Design the lid of a small greased gear case in a floor robot; 100,000 a year. The datum is the upright spindle's axis, heights are from the floor, and a fixed deck lies overhead at z 48.8.

The case's rim is at z 37.5. Its outside follows radius 21 mm about the spindle and 18.7 about (0, 21), and a bay 23.7 wide along y 21 to x 48.2. Bosses for 2.6 mm screws stand at (±17, −17), (−18.5, 32) and (40, 6). The 2 mm spindle ends at z 48.3 and pushes sideways with up to 6 N; its gear, radius 18.4, reaches z 45.9. At (0, 21) a crown gear, with a 2.2 mm bore 12.8 mm long, turns on a 2 mm pin that ends at z 48.4. Its disc, radius 16.6, has its top at z 42.6, and its own pinion ends at z 46.8. The motor's pinion pushes it up at radius 15.5, toward +x, where the teeth overlap by only 0.85 mm. The motor lies along y 21 at z 37.5, 15.1 mm over its flats, front boss 6.1 at x 21.5, terminals at x 46.5.

The cover is a PA6 cup that continues the case's outline, with 1.5 mm walls and its top at z 48.5. Greased PA6 can carry a lightly loaded steel shaft, so the spindle's upper bearing is simply a 2.2 mm hole through a short boss, 2.2 mm long. The crown gear's pin is steadied in a 2.05 mm hole.

The crown gear needs holding down. It can rise 0.2 mm to the ceiling, and with 0.2 mm of play on a hub 12.8 mm long it can also tilt by 0.24 mm at the teeth. Together that would cost half of the 0.85 mm overlap. A slim peg hangs from the ceiling right over the motor's pinion and ends 0.2 mm above the disc, so about 0.65 mm stays engaged.

Ribs reach down to the motor's upper flat and a half-round seat closes over its front boss. The end wall is open for the terminals. Four ears 2 mm thick take the screws. Everything draws straight out of the mould.

The model, in build123d:

```python
"""Drive cover."""

import math
from build123d import *

DRAFT = 0.7
WALL = 2  # the screws' ears
THIN = 1.5  # inner cases and ribs
PLAY = 0.2  # of a moulded running fit, on the diameter
LEAD_IN = 0.3
BOSS_D = 5.5
CLEAR_D = 2.8
SHAFT_D = 2  # the spindle and the crown gear's pin
PIN_GUIDE_D = SHAFT_D + 0.05
RUN_D = SHAFT_D + PLAY
MODULE = 0.5
PINION_TEETH = 12
CROWN_ROOT = 3.7
CROWN_T = 1.4
CROWN_FACE = (14.6, 16.4)
SPINDLE_TEETH = 72
CROWN_Y = MODULE * (PINION_TEETH + SPINDLE_TEETH) / 2
CASE_R, CASE_CROWN_R, CASE_SPLIT_Z, CASE_TOP_Z = 21, 18.7, 37.5, 48.5
DRIVE_MOTOR_X = 21.5
CASE_SCREWS = [(17, -17), (-17, -17), (-18.5, 32), (40, 6)]
SPINDLE_BEARING_Z = 46.3
CAN_130 = dict(d=20.1, flats=15.1, body=25, cap=5, tabs=3, boss=6.1, boss_h=1.6, shaft=9)
TAB_SHARE = 0.33
UP = (Align.CENTER, Align.CENTER, Align.MIN)
ADD = Mode.ADD
CUT = Mode.SUBTRACT


def lean(height, draft=DRAFT):
    """How far a drafted face leans over that height."""
    return abs(height) * math.tan(math.radians(draft))


def profile_face(profile, plane):
    """A polygon; a third number rounds that corner."""
    with BuildSketch(plane) as section:
        Polygon(*[p[:2] for p in profile], align=None)
        for u, v, radius in [p for p in profile if len(p) == 3]:
            fillet(section.vertices().sort_by_distance((u, v, 0))[0], radius)
    return section.sketch


def spin(profile, at=(0, 0), mode=ADD):
    """Revolves (r, z) corners about the upright through `at`."""
    return revolve(Pos(*at) * profile_face(profile, Plane.XZ), Axis((*at, 0), (0, 0, 1)), mode=mode)


def prism(outline, z0, z1, mode=ADD, draft=DRAFT):
    """Extrudes an outline from z0 with draft: it narrows toward z1."""
    return extrude(Pos(0, 0, z0) * outline, z1 - z0, dir=(0, 0, 1), taper=draft, mode=mode)


def block(spots, size, z0, z1, mode=ADD, angle=0, corner=0, draft=DRAFT):
    """Drafted ribs or pockets that have their size at z0."""
    with BuildSketch() as outline:
        with Locations(*spots):
            RectangleRounded(*size, corner, rotation=angle) if corner else Rectangle(*size, rotation=angle)
    return prism(outline.sketch, z0, z1, mode, draft)


def post(spots, d, z0, z1, mode=ADD, draft=DRAFT):
    """Drafted round posts or bores that are d across at z0."""
    with Locations(*[Location((x, y, z0), (0 if z1 > z0 else 180, 0, 0)) for x, y in spots]):
        return Cone(d / 2, d / 2 - lean(z1 - z0, draft), abs(z1 - z0), align=UP, mode=mode)


def rod(spots, d, z0, z1, mode=ADD):
    """Short round faces and pin holes, which need no draft."""
    with Locations(*[(x, y, min(z0, z1)) for x, y in spots]):
        return Cylinder(d / 2, abs(z1 - z0), align=UP, mode=mode)


def bore(spots, d, mouth, end, draft=0):
    """Pin holes with a lead-in at the mouth."""
    way, narrower = math.copysign(LEAD_IN, end - mouth), abs(end - mouth) * math.tan(math.radians(draft))
    pin = spin([(0, mouth), (d / 2 + LEAD_IN, mouth), (d / 2, mouth + way), (d / 2 - narrower, end), (0, end)], mode=Mode.PRIVATE)
    with Locations(*spots):
        add(pin, mode=CUT)


def along_x(y, z, d, x0, x1, mode=CUT):
    with Locations(Location((x0, y, z), (0, 90, 0))):
        return Cylinder(d / 2, x1 - x0, align=UP, mode=mode)


MOTOR_END_X = DRIVE_MOTOR_X + CAN_130["body"]
CASE_TIES = list(zip(CASE_SCREWS, [(0, 0), (0, 0), (0, CROWN_Y), (CASE_SCREWS[3][0], CROWN_Y)]))  # each screw, and where its ear points


def case_shape(inset, z0, z1, mode=ADD):
    """The gear case and motor bay, less `inset` all round, narrowing from z0 to z1."""
    post([(0, 0)], 2 * (CASE_R - inset), z0, z1, mode)
    post([(0, CROWN_Y)], 2 * (CASE_CROWN_R - inset), z0, z1, mode)
    length = MOTOR_END_X + PLAY + THIN - inset
    block([(length / 2, CROWN_Y)], (length, CAN_130["d"] + 0.6 + 2 * (THIN - inset)), z0, z1, mode)


def terminal_gap(way, mode=CUT):
    """Where the motor's rear boss and terminals pass the end wall."""
    along_x(CROWN_Y, CASE_SPLIT_Z, CAN_130["boss"] + 0.1, DRIVE_MOTOR_X - 3, MOTOR_END_X + 2.5, mode)
    block([(MOTOR_END_X + 1, CROWN_Y)], (3, 2 * TAB_SHARE * CAN_130["d"] + 2), CASE_SPLIT_Z, CASE_SPLIT_Z + way * THIN, mode)


def motor_cradle(floor):
    """What each half of the case has to hold the motor by its front boss, its flats and its end cap."""
    way = math.copysign(1, floor - CASE_SPLIT_Z)
    block([(DRIVE_MOTOR_X - THIN / 2 - 0.1, CROWN_Y)], (THIN, CAN_130["d"] + 2), floor, CASE_SPLIT_Z)
    block([(DRIVE_MOTOR_X + x, CROWN_Y) for x in (4, 17)], (1.2, 12), floor, CASE_SPLIT_Z + way * CAN_130["flats"] / 2)
    terminal_gap(way)


ceiling = CASE_TOP_Z - THIN
with BuildPart() as cover:
    with BuildSketch(Plane.XY.offset(CASE_SPLIT_Z)):
        for (x, y), (u, v) in CASE_TIES:
            SlotCenterPoint(((x + u) / 2, (y + v) / 2), (x, y), 6.4)
    extrude(amount=WALL)
    case_shape(0, CASE_SPLIT_Z, CASE_TOP_Z)
    case_shape(THIN, CASE_SPLIT_Z, ceiling, CUT)
    rod(CASE_SCREWS, CLEAR_D, CASE_SPLIT_Z, CASE_SPLIT_Z + WALL, CUT)
    motor_cradle(ceiling)
    # a peg over the motor's pinion keeps the crown gear in mesh
    post([(sum(CROWN_FACE) / 2, CROWN_Y)], 2.5, ceiling, CASE_SPLIT_Z + CROWN_ROOT + CROWN_T + PLAY)
    # the spindle's upper bearing
    rod([(0, 0)], BOSS_D, ceiling, SPINDLE_BEARING_Z)
    bore([(0, 0)], RUN_D, SPINDLE_BEARING_Z, CASE_TOP_Z)
    bore([(0, CROWN_Y)], PIN_GUIDE_D, ceiling, CASE_TOP_Z)

result = cover.part
```
